This stationary ring of a gearbox bearing carries 14 rollers, 12.8 mm in diameter and 14 mm long with 0.7 mm corners, which run round a 45 mm inner raceway and need 0.05 mm of diametral clearance. It fits an 80 mm H7 housing, 21 mm wide, against a shoulder of 71 mm bore with an R1.5 fillet. Measured from the face away from that shoulder, the rollers stand from 3.5 to 17.5 mm; they may move 0.02 mm further toward the shoulder before this ring stops them, with 2 kN of steady thrust. A split ring 1.2 mm thick and 72 mm across, with its outer face at 1.4 mm, must snap in after the rollers have entered from that side. Radial load is 10 kN with 30 kN shocks, up to 10.7 kN on one roller, in gear oil at 100 °C. We need 50,000 a year.

Rolling contact under shock calls for a hard raceway with hard steel well below it, so the ring is 100Cr6, turned from tube, hardened through and then ground. The raceway is 45 + 2 × 12.8 + 0.05 = 70.65 mm, which leaves a 4.7 mm wall.

One side stays open for the rollers, with a 0.5 mm lead-in. The other has a rib of 66.8 mm bore, about 3.5 mm thick. It stands 1.9 mm above the raceway, and after the corners 1.0 mm of flat meets the roller ends. Its face leans back 0.25° to draw oil in. At its root a relief 1 mm wide and 0.3 mm deep lets the grinding wheel run out.

The groove is 72 mm across and 1.3 mm wide, 0.1 mm more than the split ring, and is cut before hardening. It leaves 3.4 to 4 mm of wall behind it, least where the outside corner is cut away. The outside corners are chamfered 2 mm to clear the R1.5 fillet.

The model, in FreeCAD:

```python
"""Outer ring."""

from math import radians, sin, tan
import FreeCAD as App
import Part
from FreeCAD import Vector

OUTSIDE = 80  # for a housing seat 80 H7
WIDTH = 21
OUTSIDE_CHAMFER = 2
ROLLER_D = 12.8
ROLLER_L = 14
ROLLER_CORNER = 0.7
INNER_RACE = 45
CLEARANCE = 0.05  # radial clearance, class C3, kept by sorting the rollers
END_PLAY = 0.04  # of the rollers between the inner ribs
OUTER_RIB = 66.8
OUTER_RIB_CHAMFER = 0.4
RIB_EDGE = 0.15  # chamfer of each rib on the rollers' side
LAYBACK = 0.25  # degrees; the ribs lean away from the roller ends, so that oil is drawn in
LEAD_IN = 0.5  # at the open end of the outer raceway
RELIEF_W, RELIEF_R = 1, 0.5  # grinding relief at each rib, with a ramp of 45 degrees
OUTER_RACE = INNER_RACE + 2 * ROLLER_D + CLEARANCE
RIB_W = (WIDTH - ROLLER_L - END_PLAY) / 2
ROLLER_Z = (WIDTH - ROLLER_L) / 2
GROOVE_D, GROOVE_W = 72, 1.3
GROOVE_SETBACK = 0.8  # from the roller ends, so that the shaft floats clear of the ring
GROOVE_Z = ROLLER_Z - GROOVE_SETBACK - GROOVE_W


def toward(start, end, distance):
    """The point at this distance from start, on the way to end."""
    return start + (end - start).normalize() * distance


def rib_width(height):
    """A rib's width at this height over its raceway. It is RIB_W where the roller's end bears."""
    return RIB_W - (height - ROLLER_CORNER) * tan(radians(LAYBACK))


race, rib, outside = OUTER_RACE / 2, OUTER_RIB / 2, OUTSIDE / 2
tip = Vector(rib, 0, WIDTH - rib_width(race - rib))
root = Vector(race + RELIEF_W, 0, WIDTH - rib_width(-RELIEF_W))
ramp = Vector(race, 0, WIDTH - RIB_W - RELIEF_W)

# The fillet at the root of the rib
half_angle = (tip - root).getAngle(ramp - root) / 2
on_rib = toward(root, tip, RELIEF_R / tan(half_angle))
on_ramp = toward(root, ramp, RELIEF_R / tan(half_angle))
middle = toward(root, (on_rib + on_ramp) * 0.5, RELIEF_R / sin(half_angle) - RELIEF_R)
fillet = Part.Arc(on_rib, middle, on_ramp).toShape()

outline = Part.makePolygon([
    on_ramp,
    ramp,
    Vector(race, 0, LEAD_IN),
    Vector(race + LEAD_IN, 0, 0),
    Vector(outside - OUTSIDE_CHAMFER, 0, 0),
    Vector(outside, 0, OUTSIDE_CHAMFER),
    Vector(outside, 0, WIDTH - OUTSIDE_CHAMFER),
    Vector(outside - OUTSIDE_CHAMFER, 0, WIDTH),
    Vector(rib + OUTER_RIB_CHAMFER, 0, WIDTH),
    Vector(rib, 0, WIDTH - OUTER_RIB_CHAMFER),
    tip + Vector(0, 0, RIB_EDGE),
    toward(tip, root, RIB_EDGE),
    on_rib,
])
section = Part.Face(Part.Wire(outline.Edges + [fillet]))
ring = section.revolve(Vector(0, 0, 0), Vector(0, 0, 1), 360)
groove = Part.makeCylinder(GROOVE_D / 2, GROOVE_W, Vector(0, 0, GROOVE_Z))

result = ring.cut(groove)
Part.show(result)
```
